Design the outward half of an arm-worn pump case, the one with display and keys. Datum: case centre on the joint plane, x lengthwise, z outward. The rear half meets it over 157.6 x 85.6 mm with a lip 1.1 mm thick and 1.5 mm high, set in 1.3 mm, and screws of 2.9 mm come through at (±73, ±26). The face is at z = 21.9. A tinted window, 97 x 75 x 1.2 mm, its long edges curved 4.5 mm down with the case, sits flush at x = -27.5, over a 66 x 42 mm light mask at x = -23 whose top is at z = 18.3. Five flush keys fill a 46 mm square at x = 48: a 16 mm round one and four about it, 3 mm apart, each with a 0.9 mm flange inside. The circuit board's top is at z = 15.2, held by 2.2 mm screws at x = -59, 19 and 60, y = ±26.5. At the joint, an arm band of 84 x 3 mm passes through a slot of 88 x 4.4 mm in each long side, and each end takes two 3 mm pins of its end cap at y = ±16. A hose plug catches in a 7.8 mm hole in the middle of the -x end. Through the +x end comes the board's tongue, 15 mm wide, with a USB-C socket centred at z = 16.85. A cell of 18.8 x 69 mm in 1.5 mm foam lies across the case at x = 57.2, z = -5, and this half holds it down. The unit weighs 0.5 kg and may fall 1 m. Volume is 20,000 a year.

The keys and the window sit in this shell, so the board hangs from it too: six bosses of 4.8 mm end at z = 15.2, and the board screws up against them. Keys, switches and display then keep their heights whatever the joint does.

It is moulded ABS with 2.4 mm walls. Under the window the roof is thickened inward to z = 18.5. The window's seat is 1.25 mm deep, so 2.15 mm of roof remains beneath it, and 0.05 mm is left for adhesive. The pilot holes of the four board screws at x = -59 and 19 run through this roof into the seat. The screws' tips, at z = 20.1, stop 0.5 mm short of it and the window covers the holes, but the adhesive must be kept clear of them. A 62 x 38 mm opening shows the display and overlaps the mask by 2 mm all round, which keeps the mask down.

Key openings have 0.25 mm of play, so each flange still catches by 0.65 mm and the bars between keys are 2.5 mm wide.

Round the joint, the inner 1.3 mm of the wall is cut back 1.7 mm high, which leaves the rear half's lip 0.2 mm of room each way. Case-screw bosses are 5.8 mm across, with 2.4 mm pilot holes.

The model, in CadQuery:

```python
"""Front shell."""

import math
import cadquery as cq

DRAFT = 1
FINE_DRAFT = 0.6
SHUT_DRAFT = 3.5  # where steel shuts on steel
CASE_L, CASE_W, CASE_H, CASE_R, CASE_WALL, CAP_T = 162, 85.6, 43.8, 16, 2.4, 2.2
CASE_OVAL = 1  # its long edges are rounded so much further across than down
END_X = CASE_L / 2 - CAP_T
LIP_H, LIP_PLAY, RIB_T = 1.5, 0.2, 1.3
CASE_SCREWS = [(sx * 73, sy * 26) for sx in (-1, 1) for sy in (-1, 1)]
CAP_PIN_Y, CAP_PIN_D = 16, 3
WINDOW_X, WINDOW_L, WINDOW_W, WINDOW_R, WINDOW_T, WINDOW_SEAT = -27.5, 97, 75, 9, 1.2, 18.5
KEYS_X = 48
KEYPAD = 46
KEYPAD_R = 13
KEY_BAR = 3
START_KEY_D = 16
KEY_CORNER = 1.5
KEY_FLANGE = 0.9
KEY_PLAY = 0.25
BAND_SLOT = 88
SLOT_H = 4.4
CHANNEL_Y = 37.6
CHANNEL_W = 3.6
CHANNEL_WALL = 1.5
BOARD_Z = 13.6
BOARD_T = 1.6
BOARD_W = 62
BOARD_TONGUE = (79.6, 15)
BOARD_SCREWS = [(x, sy * 26.5) for x in (-59, 19, 60) for sy in (-1, 1)]
MASK_X = -23
MASK_L = 66
MASK_W = 42
USB_MOUTH, USB_Z = (9.4, 3.7, 0.8), BOARD_Z + BOARD_T + 1.65  # takes a USB Type-C receptacle, 8.94 x 3.2 over its shell
CELL_X, CELL_Z, CELL_D, CELL_L = 57.2, -5, 18.8, 69  # an 18650 cell with its protection
FOAM_T = 1.5
FOAM_SQUEEZE = 0.4
LATCH_BORE = 7.8
SMALL_SCREW, CASE_SCREW = (2.2, 6.5, 4.2, 1.8), (2.9, 9.5, 5.5, 2.4)  # thread, length, head, its height
PILOT = 0.84  # at the mouth of a cored hole, over the screw's diameter


def lean(height, angle=DRAFT):
    return height * math.tan(math.radians(angle))


def case_section(inset, height, radius):
    foot, half, down = CASE_W / 2 - inset, CASE_W / 2 - inset - lean(height - radius), height - radius
    return (
        cq.Workplane("YZ")
        .moveTo(foot, 0)
        .lineTo(half, down)
        .ellipseArc(radius + CASE_OVAL, radius, 0, 90)
        .lineTo(radius + CASE_OVAL - half, height)
        .ellipseArc(radius + CASE_OVAL, radius, 90, 180)
        .lineTo(-foot, 0)
        .close()
    )


def half_case(inset, height=None, radius=None):
    """The front half of the case as a solid, so far inside its skin."""
    height, half = height or CASE_H / 2 - inset, END_X - inset
    top = half - lean(height + 1)
    ends = (
        cq.Workplane("XZ")
        .polyline([(-half, 0), (half, 0), (top, height + 1), (-top, height + 1)])
        .close()
        .extrude(CASE_W, both=True)
    )
    return case_section(inset, height, radius or CASE_R - inset).extrude(CASE_L, both=True).intersect(ends)


def stand(places, tip, length, width=None):
    """Drafted ribs, or round bosses if no width is given, from their tip's height to the wall of the shell."""
    rise = CASE_H / 2 - tip
    grow = 2 * lean(rise, FINE_DRAFT)
    foot = cq.Workplane("XY", origin=(0, 0, tip))
    if width:
        rib = foot.rect(length, width).workplane(offset=rise).rect(length + grow, width + grow).loft()
    else:
        rib = foot.circle(length / 2).workplane(offset=rise).circle((length + grow) / 2).loft()
    ribs = cq.Workplane("XY").pushPoints(places).eachpoint(lambda loc: rib.val().moved(loc))
    return half_case(CASE_WALL - 0.3).intersect(ribs)


def pilots(places, mouth, floor, screw):
    return (
        cq.Workplane("XY", origin=(0, 0, mouth))
        .pushPoints(places)
        .circle(PILOT * screw[0] / 2)
        .extrude(floor - mouth, taper=FINE_DRAFT)
    )


def corner_key(grow, height):
    """One of the four keys round the start key, about the keypad's middle."""
    low, size = KEY_BAR / 2 - grow, (KEYPAD - KEY_BAR) / 2 + 2 * grow
    return (
        cq.Workplane("XY")
        .box(size, size, height, centered=False)
        .translate((low, low, 0))
        .edges(">(1, 1, 0)")
        .fillet(KEYPAD_R + grow)
        .cut(cq.Workplane("XY").circle(START_KEY_D / 2 + KEY_BAR - grow).extrude(height))
        .edges("|Z")
        .filter(lambda edge: min(edge.Center().x, edge.Center().y) < KEY_BAR)
        .fillet(KEY_CORNER + grow)
    )


def joint_openings():
    """What passes through the walls at the shells' joint: the band, the caps' pins, the hose plug and the charging socket."""
    depth = CASE_WALL + 0.6
    ways = cq.Workplane("YZ", origin=(-END_X, 0, 0)).circle(LATCH_BORE / 2).extrude(depth, both=True)
    half, height = (BOARD_TONGUE[1] + 3.2) / 2, USB_Z + USB_MOUTH[1] / 2
    top = half - lean(height, SHUT_DRAFT)
    ways = ways.union(
        cq.Workplane("YZ", origin=(END_X, 0, 0))
        .polyline([(-half, 0), (half, 0), (top, height), (-top, height)])
        .close()
        .extrude(depth, both=True)
    )
    for way in (-1, 1):
        ways = ways.union(
            cq.Workplane("XZ", origin=(0, way * CASE_W / 2, 0))
            .slot2D(BAND_SLOT, SLOT_H)
            .extrude(CASE_W / 2 - CHANNEL_Y, both=True)
        )
        ways = ways.union(
            cq.Workplane("YZ", origin=(way * END_X, 0, 0))
            .pushPoints([(-CAP_PIN_Y, 0), (CAP_PIN_Y, 0)])
            .circle(CAP_PIN_D / 2 + 0.1)
            .extrude(depth, both=True)
        )
    return ways


def cell_room():
    return (
        cq.Workplane("XZ", origin=(CELL_X, 0, CELL_Z))
        .circle(CELL_D / 2 + FOAM_T - FOAM_SQUEEZE)
        .extrude((CELL_L + 0.4) / 2, both=True)
    )


board_top = BOARD_Z + BOARD_T
keypad_end = (
    cq.Workplane("XY")
    .box(CASE_L, CASE_W, CASE_H, centered=(False, True, True))
    .translate((KEYS_X - KEYPAD / 2 - KEY_FLANGE - 0.5, 0, 0))
)
joint_inset = (CASE_WALL - LIP_PLAY) / 2
joint = cq.Workplane("XY").box(
    2 * (END_X - joint_inset), CASE_W - 2 * joint_inset, LIP_H + 0.2, centered=(True, True, False)
)
shell = (
    half_case(0)
    .cut(half_case(CASE_WALL, WINDOW_SEAT, CASE_R - 1.5))
    .cut(half_case(CASE_WALL).intersect(keypad_end))
    .cut(joint)
    .union(stand([(x + math.copysign(5, x), y) for x, y in CASE_SCREWS], LIP_H + 0.2, 6, RIB_T))
    .union(stand(CASE_SCREWS, 0, 2 * CASE_SCREW[0]))
    .union(stand(BOARD_SCREWS, board_top, 4.8))
    .union(
        stand([(CELL_X, sy * (BOARD_W / 2 + 1.5)) for sy in (-1, 1)], CELL_Z + CELL_D / 2 - 1.5, 12, RIB_T)
        .cut(cell_room())
    )
    # walls round the band
    .union(
        stand(
            [(0, sy * (CHANNEL_Y - (CHANNEL_W + CHANNEL_WALL) / 2)) for sy in (-1, 1)],
            0.1,
            BAND_SLOT + 2 * CHANNEL_WALL,
            CHANNEL_WALL,
        )
    )
    .union(
        stand(
            [(sx * (BAND_SLOT + CHANNEL_WALL) / 2, sy * (CHANNEL_Y + 1)) for sx in (-1, 1) for sy in (-1, 1)],
            0.3,
            CHANNEL_WALL - 0.2,
            2 * CHANNEL_W,
        )
    )
)

# the window's seat
window = (
    cq.Workplane("XY", origin=(WINDOW_X, 0, 0))
    .rect(WINDOW_L + 0.4, WINDOW_W + 0.4)
    .extrude(CASE_H)
    .edges("|Z")
    .fillet(WINDOW_R + 0.2)
)
shell = shell.cut(window.cut(half_case(WINDOW_T + 0.05)))

mask = (
    cq.Workplane("XY", origin=(MASK_X, 0, WINDOW_SEAT))
    .rect(MASK_L - 4, MASK_W - 4)
    .extrude(2 * CASE_WALL)
    .edges("|Z")
    .fillet(2)
)
start_key = (
    cq.Workplane("XY", origin=(KEYS_X, 0, WINDOW_SEAT))
    .circle(START_KEY_D / 2 + KEY_PLAY)
    .extrude(2 * CASE_WALL)
)
shell = shell.cut(mask).cut(start_key)
key = corner_key(KEY_PLAY, 2 * CASE_WALL)
for turn in range(4):
    shell = shell.cut(key.rotate((0, 0, 0), (0, 0, 1), 90 * turn).translate((KEYS_X, 0, WINDOW_SEAT)))

shell = (
    shell.cut(joint_openings())
    .cut(pilots(CASE_SCREWS, 0, WINDOW_SEAT - 1, CASE_SCREW))
    .cut(pilots(BOARD_SCREWS, board_top, BOARD_Z + SMALL_SCREW[1] + 0.6, SMALL_SCREW))
)

result = shell
```
